- Holds two small wheels that back the middle of two long belt rollers, so that the belts' pull doesn't bow them.
- Datum: centre of an 80 mm square steel beam that runs between the rollers. Rollers of 90 mm diameter lie at x = −270 (driven) and x = 200 (idler), both at y = 0. A cloth roll lies on the +y side.
- Wheels: 70 mm diameter, 30 mm wide, each on an M10 bolt through a 34 mm long sleeve, which is clamped against one face of the plate. Both wheels are on the same face. Each must be pressed against its roller before clamping.
- Belts run at y = ±47 but leave a 160 mm gap here. A part-used cloth roll sinks about 23 mm below the belts near the driven roller.
- Each roller pushes its wheel toward the beam with 1.35 kN.
- Needed yearly: 80.

The two wheels push toward each other, so the plate is mainly a strut that has to get round the beam. I cut a U in 8 mm mild steel: an 80.6 mm wide notch, open toward the cloth roll, slips over the beam and is welded there. Behind the beam 35 mm of plate remains. Even if the weld carried nothing, 1,350 N acting 57.5 mm off the middle of that section would cause about 52 MPa. The wheels run beside the plate, 21 mm from the middle of its thickness, and that bends it sideways for another 76 MPa. Together that is 128 MPa, against a yield of 235 MPa.

Both wheel holes are slots, 11 mm wide with 20 mm of travel, so each wheel can be slid up to its roller and clamped.

The lower wheel sits 20 mm back from the rollers' line. In line, its rim would lie only 12 mm below the belt surface, and a roll sinking 23 mm would hit it. Set back, it has 32 mm. The plate's arm on that side steps back with it.

Laser cutting makes the whole shape in one step.

The part in build123d (millimetres):

```python
"""Steady plate."""

import math
from build123d import *

CLEAR = {3: 3.4, 4: 4.5, 5: 5.5, 6: 6.6, 8: 9, 10: 11}  # ISO 273 medium
WELD_GAP = 0.3
BEAM = 80
ROLLER_D = 90
WING_L = 470
WING_BEAM_AT = 270
STEADY_D = 70
STEADY_T = 8
STEADY_NIP = 0.2
TAKE_UP_TRAVEL = 20
STEADY_REACH, STEADY_DROP = (ROLLER_D + STEADY_D) / 2 - STEADY_NIP, 20  # the lower wheels stand back from the roll, which sinks into the belts there
STEADY_AT = [(math.sqrt(STEADY_REACH**2 - STEADY_DROP**2) - WING_BEAM_AT, -STEADY_DROP), (WING_L - STEADY_REACH - WING_BEAM_AT, 0)]


def outline(corners, inset=0):
    """A sketch through corners (x, y, radius), anticlockwise, drawn in by inset."""
    arcs = []
    for k, (x, y, radius) in enumerate(corners):
        here = Vector(x, y)
        come, go = (here - Vector(corners[k - 1][:2])).normalized(), (Vector(corners[(k + 1) % len(corners)][:2]) - here).normalized()
        hand, inward = math.copysign(1, come.cross(go).Z), (go - come).normalized()
        centre = here + inward * radius / math.sqrt((1 + come.dot(go)) / 2)
        r = radius - hand * inset
        arcs.append((centre + Vector(come.Y, -come.X) * hand * r, centre - inward * r, centre + Vector(go.Y, -go.X) * hand * r))
    with BuildSketch() as sketch:
        with BuildLine():
            for k, arc in enumerate(arcs):
                Line(arcs[k - 1][2], arc[0])
                if corners[k][2]:
                    ThreePointArc(*arc)
        make_face()
    return sketch.sketch


def slots(places, d, travel, angle=0):
    with Locations(*places):
        SlotCenterToCenter(travel, d, rotation=angle, mode=Mode.SUBTRACT)


gap, ((low, drop), (high, _)) = BEAM / 2 + WELD_GAP, STEADY_AT
with BuildPart() as plate:
    with BuildSketch():
        add(outline([(low - 24, drop - 20, 15), (-70, -75, 30), (70, -75, 30), (high + 24, -20, 15), (high + 24, 20, 15), (gap, 32, 0), (gap, -BEAM / 2, 0), (-gap, -BEAM / 2, 0), (-gap, drop + 32, 0), (low - 24, drop + 20, 15)]))
        slots(STEADY_AT, CLEAR[10], TAKE_UP_TRAVEL)
    extrude(amount=STEADY_T)

result = plate.part
```
